- Joins a robot's forearm tube to the housing of its first wrist joint; the wrist can then be unscrewed from the tube.
- Datum: the tube's axis and the ledge in the housing on which this part rests (z = 0, positive toward the tube).
- Housing: a ring of Ø67 bore reaches from z = 0 to 8. Eight M3 × 8 countersunk screws come in radially at z = 3.8, the first at 22.5°; 4.8 mm of each reaches past the bore.
- A rubber lip seals on a flat shoulder at z = 9, out to Ø75.
- Tube: Ø75 outside, end at z = 10.5, bored to Ø70.6 for 25 mm. Its notch at 0° takes a Ø3 dowel at z = 12.5, which sets the angle.
- Bus wires pass through the middle.
- Load: about 140 N m in twist, when the tool face jams and the elbow's brake slips.
- 4,000 a year.

Everything that matters here is round and on one axis, so I turn it from thick 6061-T6 tube and drill it afterwards.

The tube side is a bonded lap of Ø70.48 × 25 mm, with a 0.06 mm glue line. In twist, 140,000/(2π × 35.2² × 25) = 0.72 MPa, far below what a structural epoxy bears. A 1.5 mm collar at full diameter stops the tube and gives the rubber lip its shoulder. A Ø3 hole through the lap takes the clocking dowel.

The housing side is a Ø66.95 spigot. Its eight M3 threads lie at z = 3.9, which is 0.1 mm beyond the housing's countersinks, so the screws' cones pull the spigot onto the ledge.

The bore there is Ø49. This leaves 9 mm of wall for holes drilled 6.9 mm deep, and a wide way for the wires. Behind the spigot the lap thins to 3 mm to save weight. The thinnest ring, 1.2 mm at the spigot's root, sees 140,000/(2π × 32.9² × 1.2) = 17 MPa in twist.

CAD program (build123d, mm):

```python
"""Forearm plug."""

import math
from collections import namedtuple
from types import SimpleNamespace
from build123d import *

BREAK = 0.3
BOND = 0.03
SPIGOT_PLAY = 0.025
DRAW = 0.1
MOUTH_BACK = 1.2
SLIDE_T = 0.7
BAND_SEAT = 0.7
LIP_ROOM = MOUTH_BACK - SLIDE_T  # from the band's end to the face that the lip seals on
SUNK = 0.2  # a countersunk head below a round face
STOCK = 0.5
BOARD_T, SHEET_T = 1.6, 1.52
PITCH = {2: 0.4, 3: 0.5, 4: 0.7, 5: 0.8, 6: 1, 8: 1.25}
SINK = 2.24  # ISO 10642 head, in diameters
STAR_Z = 5.7
STAR_T = 1.52
LINING_T = 1
CODE_SHIM = 0.3
OUT_CODE_T = 4
READER = (4, 8, 2.5)
READER_GAP = 0.5
BOARD_POST = 16
CLAMP_SCREW = 8
TUBE_LIP = 1
Grommet = namedtuple("Grommet", "hole bore flange lip panel", defaults=(1.5,))
Wave = namedtuple("Wave", "outer inner t height newtons")  # a wave spring washer at its working height
ORing = namedtuple("ORing", "bore cord")
Circlip = namedtuple("Circlip", "t groove back lug lug_width eye gap")  # DIN 471


def polar(radius, degrees):
    return radius * math.cos(math.radians(degrees)), radius * math.sin(math.radians(degrees))


def spaced(count, start=0.0):
    return [start + 360 * k / count for k in range(count)]


class Size(SimpleNamespace):
    """One size of joint. Its origin is where the joint's axis (z, toward the lid) meets the side port's (x). Round sizes are radii."""

    __hash__ = object.__hash__

    def __init__(s, **sizes):
        super().__init__(**sizes)
        s.face = -s.out - s.band  # the output flange's face
        s.front = MOUTH_BACK - s.out  # the housing's mouth
        s.cast_front = s.front - STOCK
        s.spline_z = s.face + s.floor
        s.hat_z = s.seat - s.front_t - s.hat_t
        s.race_z = s.hat_z - s.race_w
        s.cam_top = s.spline_z + s.spline_w + 3
        s.stack_top = s.stack_z + s.stack
        s.deck = s.barrel_top + s.rear_t  # top of the rear plate
        s.front_bearing_z = s.seat - 0.5 - s.bearing_w
        s.rear_bearing_z = s.stack_top + 4
        s.preload_z = s.front_bearing_z - s.wave.height
        s.seal_z = s.preload_z - 1.5 - s.seal_w
        s.nest_z = s.deck + STAR_Z - LINING_T - s.nest_height
        s.slip_height = s.nest_height - (s.nest - 1) * s.wave.t  # of one washer in the nest
        s.circlip_z = s.deck + STAR_Z + STAR_T + LINING_T
        s.board_z = s.deck + BOARD_POST
        s.code_z = s.circlip_z + s.circlip.t + CODE_SHIM
        s.shaft_top = s.code_z + s.code_t
        s.collar_top = s.deck + STAR_Z - LINING_T - 0.4  # the shaft's two flats begin here
        s.board_top = s.board_z + BOARD_T
        s.support_z = s.board_top + s.mid_post
        s.support_top = s.support_z + SHEET_T
        s.hub_z = s.face - s.hub
        s.tube_z, s.tube_top = s.hub_z + TUBE_LIP, s.board_top + READER[2] + READER_GAP + OUT_CODE_T
        s.clamp_bore, s.clamp_r, s.clamp_angles = s.bearing_r - 1.5, s.clamp_pcr + 2.5, spaced(3, s.pin[1] + 60)
        s.clamp_screw_z = s.rear_bearing_z - 1.5 + CLAMP_SCREW
        s.rim_angles = spaced(s.rim_n, 180 / s.rim_n)
        s.gear_angles = spaced(s.gear_n, 180 / s.gear_n)
        s.spline_angles = spaced(s.spline_n)


SMALL = Size(
    name="Small", r=37.5, out=46.5, band=8.5, fan=18, blend=6, mouth=24.5, slant=22,
    crown=53, crown_slant=2, crown_edge=8, lid_wall=2.2, lid_screw=6, post_r=30, posts={60: 8, 180: 8, 300: 8}, pads={147: (28, 38), 180: (5, 47)},
    # housing and coupling
    spigot=33.5, m=3, rim_n=8, rim_screw=8, wall=2.3, web=3, seat=-22, barrel_top=4, boss=6.5, window=6.5,
    # size 14 strain wave gear on its crossed roller bearing
    gear=14, gear_r=35, teeth_r=17.8, spline_r=25, spline_w=6, spline_pcr=22, spline_n=8, spline_screw=16, spline_seal=ORing(37, 1), brim_seal=ORing(55, 1),
    gear_pcr=32, gear_n=8, gear_screw=25, race_w=13.5, roller=2.5, hat_t=2.5, floor=5, hub=5, front_t=3,
    # frameless motor, shaft, bearings and seals
    stator_r=25, gap_r=17.5, coil_r=23.3, coil_h=4, neck_r=24.25, stack_z=-16.5, stack=14, rotor_r=13, amps=2.1,
    shaft_r=8.5, flat=7.9, track_r=8, cam_r=7.5, nose_r=7, bore_r=5.75, bearing_r=13, bearing_w=5, seal_r=12.5, seal_w=4, nose_seal_r=11, nose_seal_w=3,
    tube_r=5.25, tube_wall=1.25, wave=Wave(25.6, 21.4, 0.3, 1.4, 40),
    # rear plate, brake, encoders and board
    rear_t=4, rear_r=34, rear_pcr=30.5, rear_angles=(22.5, 157.5, 247.5), rear_screw=10, lead=(20.8, 140), grommet=Grommet(6, 4, 9, 1.5),
    nest=1, nest_height=1.4, slip_newtons=40, clamp_pcr=15.5, circlip=Circlip(1, 16.2, 2.3, 3.8, 3.4, 1.7, 3.3), set_screws=(180, 270), board_hole=12, dowel_r=30, dowels=(122, 278),
    star_r=16.5, star_hub=13, star_arm=5, pin=(19.5, 225), code_r=14, code_t=3.5, code_shim_r=12, out_code_r=11.5, board_r=34, board_flat=28, mid_post=10, support_hub=12,
    grip=Grommet(10, 3, 14, 2), mount_r=25.5, plugs={"J1": (22, 11, 270), "J2": (21, -13, 90), "J3": (1, 27, 0)})
FORE_R = 37.5
TUBE_WALL = 2.5
PLUG_LAP = 25
PLUG_COLLAR = 2
TUBE_SKIM, KEY_D, KEY_AT = 0.3, 3, 2  # what is turned off a tube's ends; the dowel that clocks each end, and how far inside it
Holes = namedtuple("Holes", "places d depth thread sink pitch", defaults=(0, 0, 0))  # places: (mouth, way in); thread: its depth; sink: countersink's diameter


def chamfered(profile):
    """The corners of a closed profile; a third number at a corner is its chamfer."""
    corners = []
    for before, here, after in zip(profile[-1:] + profile, profile, profile[1:] + profile[:1]):
        point = Vector(*here[:2])
        cut = [point + (Vector(*p[:2]) - point).normalized() * here[2] for p in (before, after)] if len(here) > 2 else [point]
        corners += [(p.X, p.Y) for p in cut]
    return corners


def half_section(profile):
    """The sketch that a round piece is revolved from: (radius, z) corners."""
    with BuildSketch(Plane.XZ) as sketch:
        with BuildLine():
            Polyline(*chamfered(profile), close=True)
        make_face()
    return sketch.sketch


def turned(profile):
    with BuildPart() as part:
        revolve(half_section(profile), Axis.Z)
    return part.part


def radial(radius, angles, z, frame=Location()):
    """Mouths round a cylinder, each leading toward its axis."""
    places = [((frame * Pos(*polar(radius, a), z)).position, (frame * Pos(0, 0, z)).position) for a in angles]
    return [(tuple(mouth), tuple((centre - mouth).normalized())) for mouth, centre in places]


def mouths(holes):
    """A location at each hole's mouth, with z pointing out of it."""
    return [Plane(at, z_dir=-Vector(way)).location for at, way in holes.places]


def core_diameter(holes):
    return round(holes.d - (holes.pitch or PITCH[holes.d]) + 0.001, 1) if holes.thread else holes.d


def drill(*patterns):
    """Cuts patterns of holes into the part that is being built."""
    for holes in patterns:
        r, core = holes.d / 2, core_diameter(holes) / 2
        top = [(holes.sink / 2, 0), (r, r - holes.sink / 2)] if holes.sink else [(r, 0)]
        low = [(r, -holes.thread), (core, -holes.thread), (core, -holes.depth)] if 0 < holes.thread < holes.depth else [(r, -holes.depth)]
        tool = turned([(0, 0), *top, *low, (0, -holes.depth)])
        with Locations(*mouths(holes)):
            add(tool, mode=Mode.SUBTRACT)


def tapped(places, m, screw_in):
    """Blind threads for screws that reach in so far."""
    return Holes(places, m, screw_in + 4 * PITCH[m], screw_in + 2 * PITCH[m])


def screw_line(s):
    """The countersinks lie against the shoulder, away from the ring's free edge."""
    return round(SINK * s.m / 2 + SUNK + 0.25, 1)


def spigot_holes(s, face=0.0):
    """They lie a little further out than the countersinks, so that the screws' cones clamp the spigot's face on its ledge."""
    return tapped(radial(s.spigot - SPIGOT_PLAY, s.rim_angles, face + screw_line(s) + DRAW), s.m, s.rim_screw + SUNK - (s.r - BAND_SEAT - s.spigot))


def forearm_plug_profile():
    s, lap, stop = SMALL, FORE_R - TUBE_WALL + TUBE_SKIM - 2 * BOND, SMALL.band + PLUG_COLLAR
    return [(s.spigot - 9, 0, 1), (s.spigot - SPIGOT_PLAY, 0, BREAK), (s.spigot - SPIGOT_PLAY, s.band + LIP_ROOM), (FORE_R, s.band + LIP_ROOM, BREAK), (FORE_R, stop), (lap, stop),
            (lap, stop + PLUG_LAP, 1), (lap - 3, stop + PLUG_LAP, BREAK), (lap - 3, s.band - 1), (s.spigot - 9, s.band - 1, 1)]


PLUG_KEY_HOLE = Holes(radial(FORE_R, (0,), SMALL.band + PLUG_COLLAR + KEY_AT), KEY_D, 6)

with BuildPart() as plug:
    revolve(half_section(forearm_plug_profile()), Axis.Z)
    drill(spigot_holes(SMALL), PLUG_KEY_HOLE)

result = plug.part
```
